Inside the back of a multitool handle, a spring has to hold up the pad of a lock lever. Take the fixing rivet as datum, with x toward the handle's tail and heights from the back's inner face.

The rivet is 1.5 mm. The back's inner face is flat over a width of 4.4 mm between its bends, and ends at x = 24.7. The pad's underside waits at x = 30.3, 1.2 mm above that face, and a finger pushes it down another 1.9 mm. It needs at least 4 N at rest and no more than 17 N when pressed.

A second spring lies under this one on the same rivet, and its tail backs ours as far as x = 4.7. It also bends over our front end, which must therefore lie at x = −21.8 and leave it at least 0.5 mm of free height.

The handle gets wet and is seldom oiled. Quantity: 300,000 a year.

A strip of 301 spring steel does both jobs, and keeps its spring in the wet. It is stamped and bent once.

The strip is 4.4 mm wide, to lie on the flat between the bends, and 0.8 mm thick. That thickness is also the free height it gives the second spring. It runs flat from x = −21.8 to a knee at x = 25.2, just past the end of the back, and then rises at 13 degrees to meet the pad. The knee has a 4 mm inside radius. The rivet hole is 1.6 mm.

The stiffness lies between 3.9 N/mm, counted from the rivet, and 6.4 N/mm, counted from the second spring's tail. I take 5 N/mm. The shape drawn is the one at rest under the pad; bent about 1 mm further when free, the strip gives 5 N at rest and about 14 N at full press. The stress is then 14 × 25.6 / 0.47 = 760 MPa.

The model, in OpenSCAD:

```openscad
/*
Lever spring.

Drawn in the handle's own axes: +X points away from the tail, the rivet is at X = -30.8 and the back's inner face at Y = 5.5.
*/

$fn = 96;

PLAY = 0.1;
CHANNEL_W = 8;
FRAME_T = 1.2;
PAD_TO = -58;
PAD_TOP = 8.3;
PAD_T = 1.4;
PAD_RISE = 4;
SPRING_T = 0.8;
FULCRUM_X = -9;
SPRING_KNEE = -56;
SPRING_ANGLE = 13;
SPRING_R = 4;
RIVET_X = -30.8;
RIVET_D = 1.5;
BACK_Y = 6.7;
BEND_R = 1.8;
UNDER_Y = BACK_Y - FRAME_T;
BACK_FLAT = CHANNEL_W - 2 * BEND_R;

function polar(r, angle) = r * [cos(angle), sin(angle)];

// A point on the lever's sloping top, or below it.
function on_lever(x, below = 0) = [x, PAD_TOP - (PAD_TO - x) * tan(PAD_RISE) - below];

SPRING_LEG = (on_lever(SPRING_KNEE, PAD_T)[1] - UNDER_Y) * cos(PAD_RISE) / sin(SPRING_ANGLE + PAD_RISE);  // ends under the pad

tip = [SPRING_KNEE, UNDER_Y] + polar(SPRING_LEG, 180 - SPRING_ANGLE);
low = UNDER_Y - SPRING_T;

// Both faces of the knee bend about one centre.
bend_centre = [SPRING_KNEE + SPRING_R * tan(SPRING_ANGLE / 2), UNDER_Y + SPRING_R];
BEND_STEPS = 8;

module spring() {
    linear_extrude(height = BACK_FLAT, center = true)
        polygon(concat(
            [[FULCRUM_X, UNDER_Y]],
            [for (i = [0 : BEND_STEPS])
                bend_centre + polar(SPRING_R, -90 - SPRING_ANGLE * i / BEND_STEPS)],
            [tip, tip + polar(SPRING_T, -90 - SPRING_ANGLE)],
            [for (i = [BEND_STEPS : -1 : 0])
                bend_centre + polar(SPRING_R + SPRING_T, -90 - SPRING_ANGLE * i / BEND_STEPS)],
            [[FULCRUM_X, low]]
        ));
}

module rivet_hole() {
    translate([RIVET_X, UNDER_Y, 0])
        rotate([90, 0, 0])
            cylinder(d = RIVET_D + PLAY, h = 4 * SPRING_T, center = true);
}

difference() {
    spring();
    rivet_hole();
}
```
